Job: close the rear of a servo motor over its brake and encoder, and let the cables out. Distances run back from the joint with the rear shield, on the motor's axis.

- The brake, 76 mm across, reaches 22 mm back. The encoder, 36 mm across, reaches 33 mm.
- Leads of 2.6 mm run back beside the brake.
- The shield has M4 threads, 12 mm deep, at (±27, ±40).
- Two M16 × 1.5 cable glands, 21 mm across and 25 mm long outside, must both lie on the +x side, away from a hitch pin.
- A second motor faces this one; the plane between them is 84 mm back.
- The motor passes a 92 mm square window, and a key must pass along its corners to screws at (±39.5, ±39.5).

Dry indoor use. Sixty a year.

The cover is a deep cup with threaded cable entries. I mill it from 6061 plate, open side first and then the back, and anodise it.

It is 40 mm long. An 84 mm bore, 35 mm deep, leaves 2 mm behind the encoder and a 4 mm ring round the brake, enough for the 2.6 mm leads. The wall at the flats is 3.5 mm.

The 5 mm floor carries both M16 × 1.5 threads, at (30, ±14). There they stay inside the bore and clear of the encoder, and the glands' collars stand 7 mm apart. The glands end 65 mm back, which leaves 19 mm for the cables to turn.

The outline is 91 mm square with 12 mm corner notches, so it passes the window and lets the key through. Four M4 screws run the length of the walls, their heads sunk 4.5 mm into the back.

CAD program (FreeCAD, mm):

```python
"""Motor cover. z runs forward, from an origin 97 mm ahead of the joint with the rear shield: the joint is at z = -97 and the back at z = -137."""

import math

import FreeCAD as App
import Part
from FreeCAD import Vector

CLEAR = {3: 3.4, 4: 4.5, 5: 5.5, 6: 6.6, 8: 9}
MOTOR_SQ, MOTOR_NOTCH, NOTCH_R = 91, 12, 5.5
TIE_HOLES = [(x, y) for x in (-40, 40) for y in (-27, 27)]
COVER_HOLES = [(y, x) for x, y in TIE_HOLES]
REAR_Z = -97
COVER_Z = -137
CASE_BORE = 84
COVER_FLOOR = 5
SINK_D = 8
COVER_SINK = 4.5
GLAND_D = 16
GLAND_HOLES = [(30, 14), (30, -14)]


def rods(points, d, low, high):
    """Upright round bars: holes where they are subtracted, bosses where they are added."""
    return Part.makeCompound([Part.makeCylinder(d / 2, high - low, Vector(x, y, low)) for x, y in points])


def motor_section():
    """91 square, the corners notched for the key of the flange screws."""
    half = MOTOR_SQ / 2
    notch = half - MOTOR_NOTCH
    r = 1
    k = math.sqrt(0.5)
    c = notch + NOTCH_R

    # one corner, counterclockwise, up to the start of the next
    a1 = Vector(half, notch - r, 0)
    a2 = Vector(half - r + r * k, notch - r + r * k, 0)
    a3 = Vector(half - r, notch, 0)
    b1 = Vector(c, notch, 0)
    b2 = Vector(c - NOTCH_R * k, c - NOTCH_R * k, 0)
    b3 = Vector(notch, c, 0)
    c1 = Vector(notch, half - r, 0)
    c2 = Vector(notch - r + r * k, half - r + r * k, 0)
    c3 = Vector(notch - r, half, 0)
    end = Vector(-(notch - r), half, 0)
    corner = [
        Part.Arc(a1, a2, a3).toShape(),
        Part.LineSegment(a3, b1).toShape(),
        Part.Arc(b1, b2, b3).toShape(),
        Part.LineSegment(b3, c1).toShape(),
        Part.Arc(c1, c2, c3).toShape(),
        Part.LineSegment(c3, end).toShape(),
    ]

    edges = [e.rotated(Vector(0, 0, 0), Vector(0, 0, 1), angle) for angle in (0, 90, 180, 270) for e in corner]
    return Part.Face(Part.Wire(edges))


cover = motor_section().translated(Vector(0, 0, COVER_Z)).extrude(Vector(0, 0, REAR_Z - COVER_Z))
cover = cover.cut(rods([(0, 0)], CASE_BORE, COVER_Z + COVER_FLOOR, REAR_Z))
cover = cover.cut(rods(COVER_HOLES, CLEAR[4], COVER_Z, REAR_Z))
cover = cover.cut(rods(COVER_HOLES, SINK_D, COVER_Z, COVER_Z + COVER_SINK))
cover = cover.cut(rods(GLAND_HOLES, GLAND_D, COVER_Z, COVER_Z + COVER_FLOOR))  # M16 x 1.5

result = cover.removeSplitter()
Part.show(result)
```
